Each drive wheel of a small robotic mower needs a tread that grips wet turf on 20 degree slopes without tearing it.

- The wheel is a glass-filled nylon moulding. Measured from its inner face, the rim has a radius of 82 mm up to 34 mm, then a ring of 78.5 mm radius up to 38 mm. The ring's edge stays visible.
- Twelve keys stand about 1.2 mm proud of the rim, each 5 mm wide and 30 mm long.
- The axle runs 95 mm above the ground.
- Free room: 104 mm from the axis, and 8 mm beyond each face of the wheel.
- Peak drive torque 6 N m; wheel load 42 N, three times that in jolts.
- Sun, water, soil and grass sap.
- 40,000 a year. It must never creep or come off.

A separate rubber tyre could creep on the rim or roll off it. This one is moulded in TPE straight onto the wheel, and flows round the twelve keys. At 6 N m they carry 6 / 0.082 = 73 N over about 430 mm², only 0.17 MPa. At the outer face the tyre also laps inward over the rim's step, down to the ring.

That lap and the keys' ends stop the tyre only from sliding inward. Alone they would let it slide off outward, where the rim's radius shrinks by 0.4 mm. So a second lap, 3 mm thick, reaches 2.2 mm in over the rim's inner face, and leaves 5 mm of the free room there. If a jolt of 3 x 42 = 126 N came wholly sideways on a tenth of its round, 52 mm, the shear in it would be 126 / (52 x 3) = 0.8 MPa, which a TPE bears.

But a stretch of 3% would let a loose lap climb over the rim's edge, and a common grade doesn't stick to nylon. So the TPE is a grade made to bond to glass-filled PA6, and the wheel goes into the mould clean and dry.

The band is 6 mm thick, to 88 mm radius, and lugs take it to 95 mm. There are two rows of 24, staggered by half a pitch, so a new lug meets the ground every 12 mm and the wheel rolls evenly. Each lug narrows from about 7.5 mm at its root to 3 mm at its tip: it bites, yet stays stout where it bends.

The rows meet at mid-width. The mould parts there, and each half draws its own row off endwise. The lugs slope away toward both faces.

The part in FreeCAD (millimetres):

```python
"""Tyre."""

import math
import FreeCAD as App
import Part
from FreeCAD import Vector

AXLE_Z = 95
WHEEL_WIDTH = 38
LUGS, LUG_ROOT, LUG_TIP, TYRE_R, RIM_R, RING_R = 24, 7.5, 3, 88, 82, 78.5
TYRE_LAP = 3  # thickness of the lap over the rim's inner face, which keeps the tyre from sliding off outward
FORK_ANGLE = 82


def slope(angle):
    return math.tan(math.radians(angle))


def outline(corners, grow=0, z=0):
    """Lines and arcs round the corners (anticlockwise), moved outward by grow."""
    points, turns = [Vector(x, y, z) for x, y, _ in corners], []
    for k, (point, (_, _, radius)) in enumerate(zip(points, corners)):
        come = (point - points[k - 1]).normalize()
        go = (points[(k + 1) % len(points)] - point).normalize()
        angle = come.getAngle(go)
        out = Vector(come.y + go.y, -come.x - go.x, 0).normalize()
        corner = point + out * (grow / math.cos(angle / 2))
        if radius:
            radius = max(radius + grow, 0.3)
        reach = radius * math.tan(angle / 2)
        turns.append((corner - come * reach, corner - out * (radius / math.cos(angle / 2) - radius), corner + go * reach))
    edges = []
    for k, (start, middle, end) in enumerate(turns):
        if (end - start).Length > 1e-6:
            edges.append(Part.Arc(start, middle, end).toShape())
        edges.append(Part.LineSegment(end, turns[(k + 1) % len(turns)][0]).toShape())
    return Part.Wire(edges)


def block(corners, root, tip, draft=1):
    """A drafted block: its outline holds at height root and narrows toward height tip."""
    return Part.makeLoft([outline(corners, 0, root), outline(corners, -abs(tip - root) * slope(draft), tip)], True, True)


def turned(profile):
    """A profile (radius, z) revolved about the Z axis."""
    points = [Vector(r, 0, z) for r, z in profile]
    face = Part.Face(Part.makePolygon(points + points[:1]))
    return face.revolve(Vector(0, 0, 0), Vector(0, 0, 1), 360)


def round_about(shape, count, first=0):
    return [shape.rotated(Vector(0, 0, 0), Vector(0, 0, 1), first + 360 * k / count) for k in range(count)]


def tread():
    """The tyre's outside, with two staggered rows of lugs."""
    middle, tip = WHEEL_WIDTH / 2, math.sqrt(AXLE_Z ** 2 - (LUG_TIP / 2) ** 2)
    lug = [(TYRE_R - 2, -LUG_ROOT / 2 - 0.5, 0), (tip, -LUG_TIP / 2, 0.6), (tip, LUG_TIP / 2, 0.6), (TYRE_R - 2, LUG_ROOT / 2 + 0.5, 0)]
    body = turned([(0, -TYRE_LAP), (TYRE_R - 1 - TYRE_LAP, -TYRE_LAP), (TYRE_R - 0.4, 0.6), (TYRE_R, middle),
                   (TYRE_R - 0.4, WHEEL_WIDTH - 0.6), (TYRE_R - 1, WHEEL_WIDTH), (0, WHEEL_WIDTH)])
    lugs = round_about(block(lug, middle, WHEEL_WIDTH - 1.2), LUGS, -FORK_ANGLE)
    lugs += round_about(block(lug, middle, 1.2), LUGS, 180 / LUGS - FORK_ANGLE)
    taper = [(TYRE_R + 0.5, 1), (AXLE_Z + 1, 1), (AXLE_Z + 1, 4.5)]
    tapers = [turned(taper), turned([(r, WHEEL_WIDTH - z) for r, z in taper[::-1]])]
    return body.fuse(lugs).removeSplitter().cut(tapers)


def make_tyre():
    """Moulded onto the wheel, in a TPE grade that bonds to glass-filled PA6."""
    shelf = WHEEL_WIDTH - 4
    wheel = turned([(0, -TYRE_LAP), (RIM_R - 2, -TYRE_LAP), (RIM_R - 2, 0), (RIM_R + 0.2, 0), (RIM_R - 0.2, shelf),
                    (RING_R + 0.1, shelf), (RING_R, WHEEL_WIDTH), (0, WHEEL_WIDTH)])
    key = [(RIM_R - 1.3, -2.5, 0), (RIM_R + 1.3, -2.5, 0), (RIM_R + 1.3, 2.5, 0), (RIM_R - 1.3, 2.5, 0)]
    keys = round_about(block(key, 0, shelf - 4, draft=0.5), 12)  # keys for the tyre
    return tread().cut(wheel.fuse(keys).removeSplitter()).removeSplitter()


result = make_tyre()
Part.show(result)
```
